- An upright panel at the right rear corner of a mobile robot. It holds the main switch, fuse and charging socket, and ties the tray to the deck above.
- Datum: midway between its two deck screws, heights from the floor; u along the panel toward the tail, v outward.
- Deck above: underside at 130; M3 screws from above at u ±17, v 0.
- Tray below: underside at 65; one M3 thread at u 20.5, v 0.
- Switch: M12 thread, body 15 wide x 28 high, 25 deep behind the panel.
- Fuse holder: M12 thread, 15 shoulder, 41 deep.
- Socket: M8 thread, nut 13 across flats behind.
- The battery leaves through the open tail, beyond u 35.
- The right wheel turns just ahead of the panel: at the height of the tray's underside its tyre reaches back to u -44.7.
- Loads: 60 N upward from the tray at its screw; 30 N inward from a hand on a fitting.
- Indoor use; 200 a year.

The panel is a channel of 1.5 mm 5052-H32, laser cut and folded, with both flanges turned inward. The upper one lies under the deck and has pressed-in M3 nuts. The lower one lies under the tray and has a clearance hole, so its screw goes in from below.

The upright's outer face is 10 mm outside the screw line, which leaves room for both bends. The tray's 60 N then acts 9.25 mm from the middle of the sheet. Even if a strip only 20 mm wide carries it, the stress is 555 / 7.5 = 74 MPa.

The three fittings stand in one row, 86 mm above the floor, with the socket at u -25, the fuse at -6 and the switch at 14. That leaves 5 mm between the switch's body and the fuse holder's shoulder. The holes take 33 mm out of the 69 mm width. A 30 N push at mid-height gives about 36 MPa across what remains.

The model, in CadQuery:

```python
"""Right rear panel."""

import cadquery as cq

THICK, THIN = 2, 1.5  # 5052 sheet; every bend has an inside radius of one thickness
CLEAR = {2: 2.4, 3: 3.4, 4: 4.5}  # screw clearance holes
CLINCH_HOLE = 4.2  # M3 self-clinching nuts and standoffs
DECK_Z = 132
BRACKET_SCREWS = 34
PANEL_OUT, PANEL_FROM, PANEL_TO, PANEL_LOW_SCREW = 10, -42, 27, 20.5
PANEL_FITTING_Z, PANEL_FITTINGS = 86, {"jack": -25, "fuse": -6, "switch": 14}
TRAY_Z = 65


def pair(x, y):
    return [(-x, y), (x, y)]


def holes(plane, depth, points, d):
    return plane.pushPoints(points).circle(d / 2).extrude(depth)


def make_right_rear_panel():
    top, bottom = DECK_Z - THICK - 2 * THIN, TRAY_Z + THIN
    inside = PANEL_OUT - THIN
    root = PANEL_OUT - 2 * THIN  # where the bends end and the tabs begin
    tip = root - 13
    upper_width = BRACKET_SCREWS + 14

    # The wall with both flanges, bent from one strip
    panel = (
        cq.Workplane("YZ", origin=(PANEL_FROM, 0, 0))
        .moveTo(tip, top + 2 * THIN)
        .lineTo(root, top + 2 * THIN)
        .tangentArcPoint((PANEL_OUT, top), relative=False)
        .lineTo(PANEL_OUT, bottom)
        .tangentArcPoint((root, bottom - 2 * THIN), relative=False)
        .lineTo(tip, bottom - 2 * THIN)
        .lineTo(tip, bottom - THIN)
        .lineTo(root, bottom - THIN)
        .tangentArcPoint((inside, bottom), relative=False)
        .lineTo(inside, top)
        .tangentArcPoint((root, top + THIN), relative=False)
        .lineTo(tip, top + THIN)
        .close()
        .extrude(PANEL_TO - PANEL_FROM)
    )

    # The upper flange is narrower than the wall
    beside = (
        cq.Workplane("XY", origin=(0, 0, top))
        .pushPoints(pair(upper_width / 2 + 20, 0))
        .rect(40, 40)
        .extrude(10)
    )
    panel = panel.cut(beside).edges("|Z and <Y").fillet(2)

    upper = cq.Workplane("XY", origin=(0, 0, top + THIN))
    lower = cq.Workplane("XY", origin=(0, 0, TRAY_Z - THIN))
    outside = cq.Workplane("XZ", origin=(0, PANEL_OUT, 0))
    return (
        panel
        .cut(holes(upper, THIN, pair(BRACKET_SCREWS / 2, 0), CLINCH_HOLE))
        .cut(holes(lower, THIN, [(PANEL_LOW_SCREW, 0)], CLEAR[3]))
        .cut(holes(outside, THIN, [(PANEL_FITTINGS[name], PANEL_FITTING_Z) for name in ("switch", "fuse")], 12.3))
        .cut(holes(outside, THIN, [(PANEL_FITTINGS["jack"], PANEL_FITTING_Z)], 8.3))
    )


result = make_right_rear_panel()
```
